A roller brush throws litter up a rubber flap into a chute. We need the part that holds this flap's upper edge; 200 a year.

Take the flap's top edge as datum. The flap is 482 mm wide and 3 mm thick, and hangs at 21° from upright. A clamping strip 20 mm high lies on its front. Flap and strip have holes for M4 screws 10 mm below the datum, at 70 and 210 mm either side of the middle. The screws go in from the front.

Two steel side sheets of the frame stand 484 mm apart, one at each end. A bin rail passes close above; its underside is 6 mm higher than the datum. Litter slides up the rear side, so nothing may stand out more than 6 mm there. Allow 50 N spread along the flap. The place is dusty and sometimes wet.

The flap needs a straight, stiff edge between two sheets, with little standing out behind. A flat strip does that: S235, 484 × 23 × 4 mm, cut by laser, welded to the sheets at its ends and powder coated with the frame.

With its ends held, 50 N spread over 484 mm bends it by 50 × 484³ / (384 × 210,000 × 123) = 0.6 mm, which the rubber doesn't notice.

Four M4 threads are tapped straight into it after welding. In 4 mm they have more than five turns, so no nuts stand in the litter's way, and the step behind the flap is a low 4 mm. The strip backs the whole 20 mm of the clamping strip and runs 3 mm on above the flap. That leaves about 3 mm open below the bin rail.

CAD program (CadQuery, mm):

```python
"""Ramp bar, drawn upright: z = 0 is level with the flap's top edge, y = 0 is the bar's rear face."""

import cadquery as cq

CHUTE_HALF = 242
RAMP_T = 4

FLAP_HOLES = [(x, -10) for x in (-210, -70, 70, 210)]  # the screw holes, 10 below the flap's top edge

bar = (
    cq.Workplane("XY")
    .box(2 * CHUTE_HALF, RAMP_T, 23, centered=(True, False, False))
    .translate((0, -RAMP_T, -20))
    .faces("<Y")
    .workplane(origin=(0, 0, 0))
    .pushPoints(FLAP_HOLES)
    .hole(4)
)

result = bar
```
